The moving end of a cable chain is held above a robot track's carriage by a welded bracket, and this is the part that fixes the bracket to the deck. An upright plate, 190 mm wide and 8 mm thick, stands flush with the deck's end and is welded to this part's edge. From the upright's rear face, the deck has M8 threads 23 and 67 mm back, 97 mm to each side of the middle. The screws are M8 × 25 in a deck 28 mm thick. The chain puts up to 200 N down, 75 mm in front of the upright, and 50 N along the track, 295 mm above the deck. That is about 30 N m at the deck, and the chain's stiff, unsupported run adds up to 80 N m. One per track, 60 a year, in oil mist.

The chain's load tips the bracket over the end of the deck, so the base reaches backward, where its screws can hold it down. It is a flat S235 plate, 220 × 90 × 8 mm, laser cut with its holes.

The 90 mm length takes in both rows of threads and leaves 23 mm behind the rear one. The 220 mm width leaves 13 mm from the screw centres to the edge, and gives the weld the upright's full 190 mm. At that edge, 110 N m bends a section of 190 × 8²/6 = 2,030 mm³, which is 54 MPa.

At 8 mm it matches the upright, so both sides of the weld heat evenly. The M8 × 25 screws then enter 17 mm into the deck. Four plain 9 mm holes let the welded bracket shift a little to meet the threads. The corners are rounded to 4 mm.

The model, in CadQuery:

```python
"""Bracket base. The origin is the middle of its underside; the upright's rear face lies at y = -45."""

import cadquery as cq

POST_T = 8
BASE_W, BASE_L, BASE_GRID = 220, 90, (194, 44)
CLEAR = {4: 4.5, 5: 5.5, 6: 6.6, 8: 9, 10: 11, 12: 13.5, 20: 22}


base = (
    cq.Workplane("XY")
    .box(BASE_W, BASE_L, POST_T, centered=(True, True, False))
    .edges("|Z")
    .fillet(4)
    .faces(">Z")
    .workplane(origin=(0, 0, POST_T))
    .rarray(*BASE_GRID, 2, 2)
    .hole(CLEAR[8])
)

result = base
```
